In an oil-filled underwater drive this shaft leads the torque of a strain wave gear, 15 N·m continuous and 35 N·m peak at 24°/s, out through a seal into sea water. From the gear-side face of its 30 × 55 × 10 bearing: the gear cup's 27.2 mm boss, bored 10 mm and held by six M5 screws on a 19 mm circle, sits 6.6 mm inward, with a sensor rod of 5 mm pressed into the centre; outward come an M30 × 1.5 bearing nut at 10 to 17 mm, a 25 mm lip seal at 28 to 35 mm, and a hub bored 20 mm at 39 to 60 mm, with a 6 mm key and an end screw M6. The hub may pull with 250 N along the axis; four are needed a year.

The shaft steps down from the gear outward, so bearing, nut, seal and hub all slide on from one end. A 37 mm collar stops the bearing, and the nut clamps its inner ring there.

Sea water reaches the outer end, so the material is 316. At 35 N·m the 20 mm stub sees about 40 MPa, even on the 16.5 mm left across the keyseat. The gear's six screws need 35 / (6 × 0.0095 × 0.15) = 4.1 kN each to hold by friction.

The stub ends 0.5 mm short of the hub's outer face, so a washer under the end screw draws the hub home. The seal's track has a tapered lead-in that spares the lip. It is plunge-ground last, because turning marks would pump oil out.

All seats and the thread are turned in one chucking, so they run true. The pilot and the 4.98 mm rod hole follow in soft jaws.

The model, in FreeCAD:

```python
"""Output shaft. A lock nut clamps the bearing's inner ring against its collar.

The bearing's gear-side face lies at z = -28, and the hub's end points to -z.
"""

import math

import FreeCAD as App
import Part
from FreeCAD import Vector

PITCH = {3: 0.5, 4: 0.7, 5: 0.8, 6: 1, 8: 1.25}
DEEP = {"lid": 15, "sink": 12, "bond": 12, "spline": 7, "cup": 6.6, "hub screw": 12, "hub": 9.5, "case": 13, "plate": 8, "nose": 10, "stud": 14,
        "strap": 16, "eye": 10, "button": 10, "camera": 12, "sled": 8, "socket": 6, "reflector": 8.5,
        "lamp": 11.5}  # depths of the blind threads
DOWEL_TIGHT = 4.98
LEAD_IN = 0.5
CUP_END = -21.4
CUP_BOSS = 27.2
CUP_BORE = 10
CUP_PCD = 19
CUP_SCREWS = 6
CUP_PILOT = 2
OUT_BEARING, OUT_BEARING_Z = (30, 55, 10, 42.1, 3.8), -38  # crossed rollers: bore, outside, width, the rollers' circle, roller
TIGHT = 0.005  # the bearing's inner ring on its seat
OUT_TOP = OUT_BEARING_Z + OUT_BEARING[2]
OUT_SHOULDER = 37
SHAFT_PITCH = 1.5
SHAFT_THREAD = 8.5
SHAFT_RELIEF = 2.5
TRACK_D, TRACK_NOSE, TRACK_TAPER = 24.9, 22.4, 3.4  # ground to h11; its 20 degree lead-in
STUB_D = 20
PILOT_L = 3
HUB_TOP = -67
HUB_FACE = -85
HUB_END = HUB_FACE - PILOT_L
SHAFT_END = HUB_END + 0.5  # short of the hub, so that the washer draws the hub home
KEY_B = 6
KEY_L = 18
KEY_Z = -77
KEY_SEAT = 3.5
ROD_FOOT = 10
UP, DOWN = Vector(0, 0, 1), Vector(0, 0, -1)


def half_section(*corners):
    """Half the section of a round piece about z, from corners (diameter, z) or (diameter, z, chamfer)."""
    points = [Vector(c[0] / 2, 0, c[1]) for c in corners]
    outline = []
    for k, (corner, p) in enumerate(zip(corners, points)):
        if len(corner) == 3:
            outline += [p + (q - p).normalize() * corner[2] for q in (points[k - 1], points[(k + 1) % len(points)])]
        else:
            outline.append(p)
    return Part.Face(Part.makePolygon(outline + [outline[0]]))


def drilled_depth(d, deep):
    """How deep the core hole under a blind thread goes."""
    return deep + 3 * PITCH[d]


def tapped(d, deep, place, way=DOWN):
    """The cutters of a blind tapped hole."""
    return [Part.makeCylinder(d / 2, deep, place, way),
            Part.makeCylinder(round(d - PITCH[d], 1) / 2, drilled_depth(d, deep), place, way)]


def blind(d, deep, place):
    """The cutters of a plain blind hole, which ends in the drill's point."""
    return [Part.makeCylinder(d / 2, deep, place, DOWN),
            Part.makeCone(d / 2, 0, 0.3 * d, place + DOWN * deep, DOWN)]


nut, seat, stub, pilot = OUT_BEARING[0], OUT_BEARING[0] + TIGHT, STUB_D - 0.02, CUP_BORE - 0.02
start, top = OUT_BEARING_Z - SHAFT_THREAD, CUP_END + CUP_PILOT
run_out, root, relief = TRACK_D - 1, nut - 1.5 * SHAFT_PITCH, OUT_BEARING_Z - 1
section = half_section((0, SHAFT_END), (stub, SHAFT_END, LEAD_IN), (stub, HUB_TOP), (TRACK_NOSE, HUB_TOP), (TRACK_D, HUB_TOP + TRACK_TAPER),
                       (TRACK_D, start - SHAFT_RELIEF), (run_out, start - SHAFT_RELIEF), (run_out, start), (nut, start, 1),
                       (nut, relief), (root, relief), (root, relief + SHAFT_RELIEF), (seat, relief + SHAFT_RELIEF), (seat, OUT_TOP),
                       (OUT_SHOULDER, OUT_TOP), (OUT_SHOULDER, CUP_END - 1, LEAD_IN), (CUP_BOSS, CUP_END - 1), (CUP_BOSS, CUP_END),
                       (pilot, CUP_END), (pilot, top, LEAD_IN), (0, top))
shaft = section.revolve(Vector(0, 0, 0), UP, 360)

shaft = shaft.cut(blind(DOWEL_TIGHT, ROD_FOOT + 1, Vector(0, 0, top)))
for k in range(CUP_SCREWS):
    angle = 2 * math.pi * k / CUP_SCREWS
    place = Vector(CUP_PCD / 2 * math.cos(angle), CUP_PCD / 2 * math.sin(angle), CUP_END)
    shaft = shaft.cut(tapped(5, DEEP["cup"], place))
shaft = shaft.cut(tapped(6, DEEP["hub screw"], Vector(0, 0, SHAFT_END), UP))

x, r = STUB_D / 2 - KEY_SEAT, KEY_B / 2
low, high = KEY_Z - KEY_L / 2, KEY_Z + KEY_L / 2
slot = Part.Wire([
    Part.LineSegment(Vector(x, r, low + r), Vector(x, r, high - r)).toShape(),
    Part.Arc(Vector(x, r, high - r), Vector(x, 0, high), Vector(x, -r, high - r)).toShape(),
    Part.LineSegment(Vector(x, -r, high - r), Vector(x, -r, low + r)).toShape(),
    Part.Arc(Vector(x, -r, low + r), Vector(x, 0, low), Vector(x, r, low + r)).toShape(),
])
shaft = shaft.cut(Part.Face(slot).extrude(Vector(KEY_B, 0, 0)))

result = shaft.removeSplitter()
Part.show(result)
```
